Eight fixed legs plug into the belly of an outdoor figure and must come off for transport. Each needs a socket.

- The leg's core is a round tube, 26.9 mm outside, that enters 85 mm deep. It has a vertical cross hole for an M8 screw, 58 mm inside the socket's mouth.
- The socket lies on a flat 8 mm steel plate with a tapped M8 hole below that cross hole. The screw is put in from above and goes through everything.
- The way through the foam skin round the socket is 39.7 mm across.
- The ankle, up to 1.76 m out, has to find a support that was welded by hand.
- While a leg is being fitted it hangs from the socket alone: 45 N m.
- Rain may creep in along the leg.

We need 96 a year, one shape for all eight places.

A leg that plugs in and is held by one screw wants nothing more than a piece of tube. I take 33.7 × 3 mm, which fits the 39.7 mm way and leaves a 27.7 mm bore. That is 0.8 mm more than the core, and over 85 mm it lets an ankle 1.76 m away shift by about 17 mm to find its support. A weld bead inside would eat up that play, and so can the wall of ordinary seamless tube, which may be 0.4 mm too thick all round. The tube is therefore bought welded, with its inner bead removed, and an offcut of the leg's core must pass loosely through each sawn piece.

The 85 mm length takes the whole inserted end. The hanging leg's 45 N m bends the tube to 22 MPa, so mild steel S235 will do.

An 8.5 mm hole crosses both walls, 58 mm from the mouth, in line with the thread in the plate. The screw therefore holds the socket down on the plate and pins the leg, which is not clamped and keeps its play in the bore. A 1 mm chamfer inside the mouth guides the core in. Tube is sawn, drilled and welded down along its sides; with no handed features, one piece serves all places.

The model, in CadQuery:

```python
"""Leg socket. It lies along x, with its inner end at x = 0 and its mouth at x = 85; y points up."""

import cadquery as cq

SOCKET_TUBE = (33.7, 3)
SOCKET_LENGTH = 85
LEG_BOLT_AT = 58

LONG_LEAD = 1

size, wall = SOCKET_TUBE

part = (
    cq.Workplane("YZ")
    .circle(size / 2)
    .circle(size / 2 - wall)
    .extrude(SOCKET_LENGTH)
    .faces(">X")
    .edges(cq.selectors.RadiusNthSelector(0))
    .chamfer(LONG_LEAD)
)

cutter = (
    cq.Workplane("XZ", origin=(SOCKET_LENGTH - LEG_BOLT_AT, 0, 0))
    .circle(8.5 / 2)
    .extrude(size, both=True)
)

result = part.cut(cutter)
```
